A driverless pallet carrier has a scissor lift standing on a welded frame. Two lengthwise members, 240 mm either side of the centre line, tie the lift's feet together. Measure from the deck's top and the member's mid-length.

- The deck lies below; the lift's 12 mm base plate lies 100 above it. Both are welded along the member.
- Cross plates close the frame at each end, their inner faces 681 from the middle.
- The lift's pivot forks stand over the member, 206 to 263 from the centre line.
- Worst load in lifting: 48 kN of pull along each member between stations 430 ahead and 250 behind the middle, acting 143 above the deck.
- On one side a switch post is held by two M4 screws, 630 behind the middle, 5 inside and 12 outside the member's centre line. They can be reached only from above.
- Damp, chilled store. 240 a year.

The pull acts well above the member, so it bends as well as stretches it. That calls for a deep closed section.

I take rectangular tube, 50 x 100 with a 4 mm wall, in S235, sawn to 1362 so that it fits between the cross plates. Its height fills the space from deck to base plate, so both weld straight to it. Its 50 mm width lies under most of the pivot forks.

The pull passes 93 above the tube's axis: 48 kN x 0.093 m = 4.5 kN m. On 27.8 cm³ that is 161 MPa, and the pull itself adds 43. The sum is about 204 of 235 MPa with the tube working alone; base plate and deck share it.

A nut can't be held inside a closed tube, so two 6.1 mm holes in the top wall take M4 rivet nuts. Both members are drilled alike, and one pair stays empty.

CAD program (OpenSCAD, mm):

```openscad
// Main beam, where it stands in the carrier.
//
// x = 0 is the carrier's centre line, y runs to the rear from the beam's
// mid-length, and z = 0 is the floor, 409 below the deck's top.

$fn = 96;

RIVET_NUT_D = 6.1;  // M4 rivet nut's hole
FRAME_T = 3;
DECK_Z = 405;
DECK_T = 4;
DECK_TOP = DECK_Z + DECK_T;
BEAM_W = 50;
BEAM_H = 100;
BEAM_R = 5;
MAIN_WALL = 4;
BEAM_TOP = DECK_TOP + BEAM_H;
MAIN_X = 240;
CROSS_T = 4;
HOUSING_Y = 685;
HEIGHT_POST_SCREWS = [for (x = [235, 252]) [x, 630, BEAM_TOP + FRAME_T]];

eps = 0.01;

// Holes that run down from each place.
module drill(d, depth, places) {
    for (p = places)
        translate(p - [0, 0, depth])
            cylinder(d = d, h = depth);
}

module rounded_rectangle(w, h, r) {
    offset(r = r)
        square([w - 2 * r, h - 2 * r], center = true);
}

// A length of rectangular tube, centred on z.
module box_tube(w, h, wall, r, length) {
    linear_extrude(height = length, center = true)
        difference() {
            rounded_rectangle(w, h, r);
            rounded_rectangle(w - 2 * wall, h - 2 * wall, r - wall);
        }
}

difference() {
    translate([MAIN_X, 0, DECK_TOP + BEAM_H / 2])
        rotate([90, 0, 0])
            box_tube(BEAM_W, BEAM_H, MAIN_WALL, BEAM_R, 2 * (HOUSING_Y - CROSS_T));
    drill(RIVET_NUT_D, 10, HEIGHT_POST_SCREWS);
}
```
